This cover closes the service window in the cast foot of a robot arm and carries the battery that keeps the encoders' turn counters alive. Forty are needed each year.

Measured from the window's centre, on an upright flat face:

- Window: 70 wide, 40 high, corner radius 14 mm, with 40 mm free behind it.
- Threaded holes in the face: M4, 6.5 mm deep, at x = ±46, y = 12 and −26.
- The face reaches about 70 mm to either side and 64 mm up, with upper corners rounded to 38 mm. A deck lies 36 mm below the centre.
- Foam gasket: a frame 4 mm wide and 3 mm thick, its inner edge 2 mm outside the window. It should be squeezed by 1 mm.
- Battery: 44 × 28 × 16 mm, 42 g, on 2 mm lugs with 3.2 mm holes at x = ±27, y = 0. It comes out with the cover.
- Cardboard dust and dripping water outside.

A small cover with a groove on its back and two bosses suits powder printing in PA12: 40 a year don't pay for a mould. It is painted outside.

The plate is 108 × 70 × 6 mm, which takes in all four screws and ends 1 mm above the deck. Its upper corners are rounded to 26 mm, in keeping with the face behind.

The gasket lies in a groove 2 mm deep, so the 3 mm foam is squeezed by 1 mm when the plate meets the face. The groove is 0.7 mm wider than the foam on each side, to give it somewhere to go.

Screw heads sit in 7.6 mm counterbores on a 3 mm floor.

Two bosses, 7 mm across and 6 mm high, carry the battery. Their 2.3 mm pilot holes run 9 mm deep and stop 3 mm short of the outside, so the battery's screws open no path for water.

The model, in build123d:

```python
"""Foot cover. The encoders' battery is screwed to its back."""

import math
from typing import NamedTuple
from build123d import *

UP, DOWN = (Align.CENTER, Align.CENTER, Align.MIN), (Align.CENTER, Align.CENTER, Align.MAX)
CUT = Mode.SUBTRACT
PITCH = {3: 0.5, 4: 0.7, 5: 0.8, 6: 1, 8: 1.25, 10: 1.5, 12: 1.75, 16: 2, 20: 2.5}
TAP_DRILL = {3: 2.5, 4: 3.3, 5: 4.2, 6: 5, 8: 6.8, 10: 8.5, 12: 10.2, 16: 14, 20: 17.5}
CLEARANCE = {3: 3.4, 4: 4.5, 5: 5.5, 6: 6.6, 8: 9, 10: 11, 12: 13.5, 16: 17.5}


def corners_of(x, y, centre=(0, 0)):
    return [(centre[0] + i * x / 2, centre[1] + j * y / 2) for i, j in ((1, 1), (-1, 1), (-1, -1), (1, -1))]


def turned(*runs):
    """A body of revolution about z. Each run is a corner (radius, z) or a list of points on a smooth curve."""
    with BuildPart() as body:
        with BuildSketch(Plane.XZ):
            with BuildLine():
                ends = [(run[0], run[-1]) if isinstance(run, list) else (run, run) for run in runs]
                for run, (_, last), (first, _) in zip(runs, ends, ends[1:] + ends[:1]):
                    if isinstance(run, list):
                        Spline(*run)
                    if math.dist(last, first) > 1e-6:
                        Line(last, first)
            make_face()
        revolve(axis=Axis.Z)
    return body.part


class Holes(NamedTuple):
    """Like holes, sunk along -z from the level top. kind: drill, tap or ream; sink: a counterbore (diameter, depth) or a countersink (diameter,)."""
    kind: str
    d: float
    points: list
    top: float
    depth: float
    through: bool = False
    sink: tuple = ()

    @property
    def drill(self):
        return {"drill": self.d, "tap": TAP_DRILL.get(self.d), "ream": round(self.d - 0.2, 1)}[self.kind]

    @property
    def drilled(self):
        """How deep the drill's full diameter goes."""
        return self.depth + (0 if self.through else {"drill": 0, "tap": 2 * PITCH.get(self.d, 0), "ream": 1}[self.kind])

    def cutter(self):
        r, tip = self.d / 2, self.drill / 2
        mouth = [(r, 0.2)]
        if self.sink:
            wide = self.sink[0] / 2
            mouth = [(wide, 0.2), (wide, -self.sink[1]), (r, -self.sink[1])] if self.sink[1:] else [(wide, 0.2), (wide, 0), (r, r - wide)]
        floor = [(r, -self.depth - 0.2), (0, -self.depth - 0.2)] if self.through else [(r, -self.depth), (tip, -self.depth), (tip, -self.drilled), (0, -self.drilled - 0.6 * tip)]
        return turned((0, 0.2), *mouth, *floor)


def cutters(patterns, at=Location()):
    return [at * Pos(x, y, holes.top) * tool for holes in patterns for tool in [holes.cutter()] for x, y in holes.points]


FOOT_DOOR_W = 108
FOOT_DOOR_H = 70
FOOT_DOOR_R = 26
FOOT_WINDOW = (70, 40, 14)
CAP_M = 4
FOOT_DOOR_HOLES = [Holes("tap", CAP_M, corners_of(92, 38, (0, -7)), 0, 6.5)]
HEAD_SEAT = 3
HEAD_ROOM = 7.6
GASKET_GROOVE = 2
GASKET_W = 4
GASKET_PLAY = 0.7
FOOT_DOOR_T = 6
BATTERY_SCREWS = [(-27, 0), (27, 0)]


def sunk_screws(points, top):
    return [Holes("drill", CLEARANCE[CAP_M], points, top, top, True, (HEAD_ROOM, top - HEAD_SEAT))]


def gasket_outline(window, play=0):
    length, width, radius = window[:3]
    with BuildSketch() as frame:
        for more, mode in ((2 + GASKET_W + play, Mode.ADD), (2 - play, CUT)):
            RectangleRounded(length + 2 * more, width + 2 * more, radius + more, mode=mode)
    return frame.sketch


with BuildPart() as cover:
    with BuildSketch() as arch:
        Rectangle(FOOT_DOOR_W, FOOT_DOOR_H)
        fillet(arch.vertices().group_by(Axis.Y)[-1], FOOT_DOOR_R)
        fillet(arch.vertices().group_by(Axis.Y)[0], 6)
    extrude(amount=FOOT_DOOR_T)
    fillet(cover.edges().group_by(Axis.Z)[-1], 1.5)
    extrude(gasket_outline(FOOT_WINDOW, GASKET_PLAY), GASKET_GROOVE, mode=CUT)
    add(cutters(sunk_screws(FOOT_DOOR_HOLES[0].points, FOOT_DOOR_T)), mode=CUT)
    with Locations(*BATTERY_SCREWS):
        Cylinder(3.5, 6, align=DOWN)
        with Locations((0, 0, -6)):
            Cylinder(1.15, 9, align=UP, mode=CUT)

result = cover.part
```
